Background: a robot's forearm is a plain tube, and its first wrist joint has a screwed collar. Something must join the two in line. Distances are from the collar's end face, toward the tube.

Requirements:
- Collar: bore 72 H7, 10 mm deep, 80 mm outside. Sixteen countersunk holes, 4.5 mm inside its end, for M3 × 10 screws; midway between two of them, an open notch, 3.2 mm wide and 5 mm deep, for a 3 mm clocking pin
- A rubber lip of 83 mm outside diameter closes against this part at 1.2 mm
- Tube: 82 mm outside, end face at 13 mm, seat 74.5 mm across and 31 mm deep
- The screws alone must locate the collar; no end face may touch
- Bending up to 110 N m, twist up to 70 N m
- Three 2.1 mm leads pass through, with plugs up to 8 mm wide
- Screw tips must not reach the leads
- Quantity: 600 a year

Everything here is round and in line, so the sleeve is turned from 6061-T6 tube and then drilled.

The wrist end is a 71.98 mm spigot. It stops 0.6 mm short of the bore's floor, and its shoulder stays 0.2 mm off the collar, so the screws alone decide the position. Its bore is 58 mm, which gives a 7 mm wall. An M3 × 10 screw uses 4 mm in the collar and 6 mm in this wall, and its tip stays inside. A 2.98 mm reamed hole grips the pin.

The tube end is 74.3 mm across and 30 mm long, bonded with 0.1 mm of glue all round. At 110 N m the glue's shear is 110,000 / (π × 37.15² × 30) = 0.8 MPa. Here the bore opens to 68 mm to save weight; the 3.15 mm wall sees about 9 MPa. Outside, the part runs from 83 to 82 mm and meets lip and tube flush.

CAD program (build123d, mm):

```python
"""Forearm sleeve."""

import math
from collections import namedtuple
from functools import cache
from types import SimpleNamespace
from build123d import *

FOREARM = 582  # J3 to J4
SEAM = 1.2  # gap between a collar and the piece that it carries
BAND = 1.5  # thickness of a seam band
SPIGOT_PLAY = 0.02  # off a link's spigot: a close fit, so that the sunk screws clamp the collar onto it
SPIGOT_RELIEF = 0.2  # no face of a link bottoms in its collar or on it
SEAM_PIN_LENGTH = 10
DOWEL_GRIP = 0.02  # off the hole of a dowel that is pressed into aluminium
SLIP = 0.1  # play of a seat that only guides
BOND = 0.1  # glue on each side of the tube's seat; for a stator's seat, play on the diameter
LEAD = 0.5  # lead-in chamfer
BOARD = 1.6
BRACKET = 1.52
SPACER = 2.5
Thread = namedtuple("Thread", "pitch clear head key")
METRIC = {2: Thread(0.4, 2.4, 3.8, 1.5), 2.5: Thread(0.45, 2.9, 4.5, 2), 3: Thread(0.5, 3.4, 5.5, 2.5), 4: Thread(0.7, 4.5, 7, 3),
          5: Thread(0.8, 5.5, 8.5, 4), 6: Thread(1, 6.6, 10, 5), 8: Thread(1.25, 9, 13, 6)}
Screws = namedtuple("Screws", "d length count circle")
Bearing = namedtuple("Bearing", "code bore outside width")


class Joint(SimpleNamespace):
    """One size of joint. Z runs from the housing's output face to the cap; the branch points along +X."""

    __hash__ = object.__hash__

    def __init__(j, **sizes):
        super().__init__(**sizes)
        j.bore = j.barrel - 2 * j.wall
        j.collar = j.branch - 2 * BAND
        j.passage = j.spigot - 6
        j.seat, j.seat_z = j.main.outside + SLIP, j.main.width + j.carrier_flange
        j.stator_seat = j.stator + BOND
        j.land_z = j.seat_z + j.land
        j.body = j.throat - 0.5
        j.saddle = j.body + SLIP
        j.pilot = j.tube_bearing.bore + 2
        j.tube = j.tube_bearing.bore - 1
        j.boss_z = j.main.width + j.boss_height
        j.clamp_z = j.boss_z + j.tube_collar
        j.spline_z = j.gear_z - j.spline_width
        j.spline_screw_z = j.gear_z + j.spline_grip - j.spline_screws.length
        j.wave_z, j.head_z = j.spline_z + 2, j.gear_z - 1
        j.tube_bearing_z = j.head_z + 1.5
        j.seal_z, j.front_z = j.gear_z + 0.5, j.gear_z + 5.5
        j.web_z = j.front_z + j.front.width
        j.floor_z = j.web_z + 2
        j.stack_z = j.floor_z - j.turn_recess + 0.5 + j.end_turn
        j.plate_z = j.stack_z + j.stack + j.end_turn + 0.5
        j.brake_z = j.plate_z + 6
        j.hub_z, j.hub_length = j.brake_z + 0.5, 7
        j.hub_seat, j.ring_seat, j.shaft_bore = j.rear.bore - 1, j.rear.bore - 2, j.rear.bore - 5
        j.ring_z = j.hub_z + j.hub_length
        j.reader_z = j.brake_z + j.brake_height + 6
        j.bracket_z = j.reader_z + 3
        j.board_z = j.bracket_z + BRACKET + SPACER
        j.pillar_top = j.board_z + BOARD + j.pillar
        j.board = j.body + 1
        j.wire_x, j.edge_x = (j.body + j.bore) / 4, j.board / 2 + 1.6 * j.wire


SMALL = Joint(
    name="Wrist", barrel=86, branch=83, wall=4, crossing=55, reach=56, length=119, rim=82, slant=26, crown=76, crown_edge=9,
    collar_length=8, spigot=72, spigot_length=10, seam_screws=Screws(3, 10, 16, 4.5), seam_pin=3,
    main=Bearing("", 58, 78, 12), main_screws=Screws(3, 20, 8, 70), carrier_flange=4, land=8, throat=63, dowel=3, o_ring=(62, 1),
    saddle_x=14, saddle_top=56, flange_web=5, flange_recess=51, flange_screws=Screws(4, 16, 8, 42),
    gear=17, ratio=100, spline=60, spline_width=9, gear_z=36, spline_screws=Screws(3, 20, 12, 54), spline_grip=5.5,
    cup=43.5, boss=33, boss_height=3, tube_collar=6, cup_screws=Screws(4, 16, 8, 26), wave_screws=Screws(2, 8, 4, 25.5),
    cable_bore=11, tube_bearing=Bearing("6702", 15, 21, 4), front=Bearing("6706", 30, 37, 4), seal=37, rib=35, rear=Bearing("6704", 20, 27, 4),
    stator=50, stator_bore=31, stack=16, end_turn=4, turn_recess=0, rotor_seat=23, plate_screw=3, plate_screw_length=12, pillar_circle=56, pillar=7, bracket_arm=8,
    brake=48, brake_height=14, brake_screws=Screws(2.5, 14, 3, 42), hub=27, hub_flats=23, ring_screws=Screws(2, 12, 2, 23), wire=2.1, bore_wire=2.1, phase=1.6,
    watts=170, motor_torque=0.55, kt=0.12, ohms=1.0, brake_torque=0.7, brake_watts=5, rated=38, peak=70, speed=180,
    grams=dict(outer=167, inner=195, spline=80, cup=30, wave=40, stator=130, rotor=40, brake=115, disc=10))
SPIGOT_WALL = 8
TUBE = 82
TUBE_LENGTH = 388
TUBE_START = 125
TUBE_SEAT, TUBE_LAP, TUBE_PASSAGE = 74.5, 30, 66  # the bonded spigots
SLEEVE_FLARE = FOREARM - TUBE_START - TUBE_LENGTH - SMALL.reach - SEAM


def chamfered(*corners):
    """The (diameter, z) points of a half section; a third number chamfers that corner."""
    points = []
    for before, here, after in zip(corners[-1:] + corners[:-1], corners, corners[1:] + corners[:1]):
        if len(here) == 2:
            points.append(here)
            continue
        for d, z, *_ in (before, after):
            share = here[2] / math.hypot((d - here[0]) / 2, z - here[1])
            points.append((here[0] + (d - here[0]) * share, here[1] + (z - here[1]) * share))
    return points


def half_section(points):
    return Face(Wire.make_polygon([(d / 2, 0, z) for d, z in points]))


def spaced(count, start=0):
    return [start + 360 * k / count for k in range(count)]


def seam_mouths(j, diameter, end=Location()):
    """Mouths of the radial coupling screws; end is the collar's end face, with Z pointing out of it."""
    s = j.seam_screws
    return [end * Rot(0, 0, a) * Pos(diameter / 2, 0, -s.circle) * Rot(0, 90, 0) for a in spaced(s.count, 180 / s.count)]


def seam_pin(j, end):
    """Mouth of the hole for the pin that clocks a spigot, and how deep the pin sits in it."""
    return end * Pos(j.spigot / 2, 0, -j.seam_pin) * Rot(0, 90, 0), SEAM_PIN_LENGTH + 1 - (j.collar - j.spigot) / 2


class Holes(SimpleNamespace):
    """Like holes: "plain", "reamed" or "tapped", blind or through, with a counterbore (d, depth) or a countersink."""

    def __init__(self, kind, d, depth, mouths, through=True, counterbore=None, countersink=None, pitch=None, bottoming=False):
        pitch = pitch or (METRIC[d].pitch if kind == "tapped" else 0)
        drill = round({"plain": d, "reamed": round(d, 1) - 0.2, "tapped": d - pitch}[kind] + 0.001, 2 if d < 3 else 1)
        drilled = depth if through or bottoming or kind == "plain" else depth + max(2 * pitch, 1)
        super().__init__(kind=kind, d=d, depth=depth, mouths=mouths, through=through, counterbore=counterbore, countersink=countersink,
                         pitch=pitch, drill=drill, drilled=drilled, point=118 if bottoming else 140)

    def cutters(self):
        top, point = self.countersink or (self.counterbore or [self.d])[0], self.drill / 2 / math.tan(math.radians(self.point / 2))
        points = [(0, 1), (top, 1)]
        if self.counterbore:
            points += [(top, -self.counterbore[1]), (self.d, -self.counterbore[1])]
        if self.countersink:
            points = [(0, 1), (top + 0.2, 1), (top + 0.2, 0.1), (self.d, (self.d - top) / 2)]
        if self.through:
            points += [(self.d, -self.depth - 0.4), (0, -self.depth - 0.4)]
        else:
            points += [(self.d, -self.depth), (self.drill, -self.depth), (self.drill, -self.drilled), (0, -self.drilled - point)]
        tool = Solid.revolve(half_section(list(dict.fromkeys(points))), 360, Axis.Z)
        return [tool.moved(mouth) for mouth in self.mouths]

    def threads(self):
        return [{"male": False, "d": self.d, "pitch": self.pitch, "from": m.position, "to": (m * Pos(0, 0, -self.depth)).position} for m in self.mouths]


def cutters(holes):
    return [tool for like in holes for tool in like.cutters()]


def spigot_holes(j, end, through=True):
    mouth, depth = seam_pin(j, end)
    engaged = j.seam_screws.length - (j.collar - j.spigot) / 2
    return [Holes("tapped", j.seam_screws.d, SPIGOT_WALL if through else engaged + 1.4, seam_mouths(j, j.spigot, end), through),
            Holes("reamed", j.seam_pin - DOWEL_GRIP, SPIGOT_WALL if through else depth + 1, [mouth], through, bottoming=True)]


def spigot_corners(j, bore):
    """A link's end, from its shoulder round to its bore; z is measured from the end of the collar that it enters."""
    return [(j.collar - 0.6, SEAM), (j.collar - 0.6, SPIGOT_RELIEF), (j.spigot - SPIGOT_PLAY, SPIGOT_RELIEF), (j.spigot - SPIGOT_PLAY, 0.1 - j.spigot_length + 1), (j.spigot - SPIGOT_PLAY - 1, 0.6 - j.spigot_length), (bore, 0.6 - j.spigot_length)]


def sleeve_outline():
    """The forearm's wrist end; z is measured from the end of J4's collar."""
    bore, tube_z, seat = SMALL.spigot - 2 * SPIGOT_WALL + 2, SEAM + SLEEVE_FLARE, TUBE_SEAT - 2 * BOND
    return chamfered((SMALL.branch, SEAM), *spigot_corners(SMALL, bore), (bore, SEAM), (TUBE_PASSAGE + 2, tube_z), (TUBE_PASSAGE + 2, tube_z + TUBE_LAP),
                     (seat, tube_z + TUBE_LAP, LEAD), (seat, tube_z), (TUBE, tube_z), (SMALL.branch, SEAM + 2))


def sleeve_holes():
    return spigot_holes(SMALL, Location())


@cache
def make_forearm_sleeve():
    with BuildPart() as sleeve:
        revolve(half_section(sleeve_outline()), Axis.Z)
        add(cutters(sleeve_holes()), mode=Mode.SUBTRACT)
    return sleeve.part


result = make_forearm_sleeve()
```
